Guide a toy quadcopter's rotor, which turns at up to 6,050 rpm in two sintered bronze bushes of 2.04 mm bore. The bushes have 5 mm flanges on their outer ends, 9.5 mm apart from face to face. A plastic gear wheel rests on the upper face; it has a 1.77 mm hole, 6 mm deep and flared to 2.3 mm at the mouth, and must stay fixed to this part. The wheel drives the propeller itself, so what comes through here is the lift, 0.48 N upward, and a side push of 0.9 N from the gear teeth. The rotor should float endwise by 0.2 to 0.5 mm. A fixed cover lies 1.65 mm below the lower flange. Assembly is from below, 400,000 times a year.

Lift tries to pull the rotor up out of its bearings, so the shaft needs a stop under the lower bush. A head formed on the wire does that without a clip or a groove. It is 3.4 mm across and presses on the flange with 0.48 N over 5.8 mm², less than 0.1 MPa.

The head is 0.8 mm high. With the rotor down it clears the cover by 0.55 mm.

The 2 mm shank is 9.8 mm long against 9.5 mm over the flanges, which gives 0.3 mm of float. Above it the end is reduced to 1.85 mm and knurled, so it passes the bushes freely and then bites 0.04 mm a side into the wheel. Its tip is tapered to start the press. The press ends when the tip meets the bottom of the wheel's hole, 6 mm up; the flared mouth alone would let the shank slip further in and take up the float.

Cold heading suits 400,000 a year: one blow on stainless wire forms the head and reduces the end, with no chips. Stainless steel needs no plating that could wear in the bushes.

The model, in CadQuery:

```python
"""Rotor shaft."""

import cadquery as cq

SHAFT_D, SHAFT_HEAD, SHAFT_HEAD_H, KNURL_D, KNURL_L = 2, 3.4, 0.8, 1.85, 5.5
BUSH_T = 0.5
END_PLAY = 0.3
TUBE_Z = (36.5, 45)  # ends of the tube that holds the bushes, as heights in the quadcopter
GEAR_Z = TUBE_Z[1] + BUSH_T
SHAFT_Z = TUBE_Z[0] - BUSH_T - END_PLAY  # the face of the shaft's head that carries the lift
SHANK_L = GEAR_Z - SHAFT_Z
SHAFT_PROFILE = [(0, -SHAFT_HEAD_H), (SHAFT_HEAD / 2 - 0.25, -SHAFT_HEAD_H), (SHAFT_HEAD / 2, 0.25 - SHAFT_HEAD_H), (SHAFT_HEAD / 2, 0), (SHAFT_D / 2, 0), (SHAFT_D / 2, SHANK_L),
                 (KNURL_D / 2, SHANK_L + 0.25), (KNURL_D / 2, SHANK_L + KNURL_L + 0.2), (KNURL_D / 2 - 0.15, SHANK_L + KNURL_L + 0.5), (0, SHANK_L + KNURL_L + 0.5)]


def make_rotor_shaft():
    """Headed below; z = 0 is the head's upper face, which bears on the lower flange."""
    return cq.Workplane("XZ").polyline(SHAFT_PROFILE).close().revolve(360, (0, 0), (0, 1))


result = make_rotor_shaft()
```
